A tube of C45 steel, 120 mm outside and about 4.4 kg, leads hose and cables up through the robot's waist. I need the piece that fixes its lower end to the waist reducer and keeps the grease in.

Take the reducer's flat underside and its axis as datum. The tube passes up through a 120.2 mm bore there. Around it, the reducer has a groove from 128 to 136 mm diameter for an O-ring, and four M6 threads on a 150 mm circle. The tube's end may stand up to 10 mm below the face. The casting underneath leaves a round opening of 200 mm.

The load is the tube's weight and the drag of a lip seal at its top. The joint to the tube must hold grease too. We build 300 a year.

The piece is a flat ring, so I laser-cut it from 8 mm S235 plate, which welds readily. Its hole is 120.4 mm, a loose fit over the tube, and a weld all round closes that gap against grease. The tube's C45 is the harder partner: with about 0.45% carbon it hardens and may crack beside a cold weld, and a crack there leaks. Ring and tube end are therefore preheated to about 200 °C, and cool slowly afterwards.

Welding pulls a ring out of flat, and the O-ring needs a flat face. The upper face is therefore ground after welding, which takes 0.2 mm and leaves 7.8.

Between the hole and the O-ring's groove there remains a land of 3.8 mm. Four 6.6 mm holes on the 150 circle start 3.7 mm outside the groove, so the screws stay out of the grease. The outside is 172 mm: this leaves 7.7 mm beyond each screw hole, and 14 mm of room all round in the casting's opening.

The part in CadQuery (millimetres):

```python
"""Tube flange. z = 0 is its lower face; the upper face, at z = 7.8, bears on the reducer's underside."""

import cadquery as cq

GRIND_STOCK = 0.2
CLEAR = {3: 3.4, 4: 4.5, 5: 5.5, 6: 6.6, 8: 9, 10: 11, 12: 13.5, 16: 17.5, 20: 22}

TUBE_D = 120
TUBE_FLANGE_D, TUBE_FLANGE_T = 172, 8 - GRIND_STOCK

flange = (
    cq.Workplane("XY")
    .circle(TUBE_FLANGE_D / 2)
    .circle(TUBE_D / 2 + 0.2)
    .extrude(TUBE_FLANGE_T)
    .cut(
        cq.Workplane("XY")
        .polarArray(150 / 2, 45, 360, 4)
        .circle(CLEAR[6] / 2)
        .extrude(TUBE_FLANGE_T)
    )
)

result = flange
```
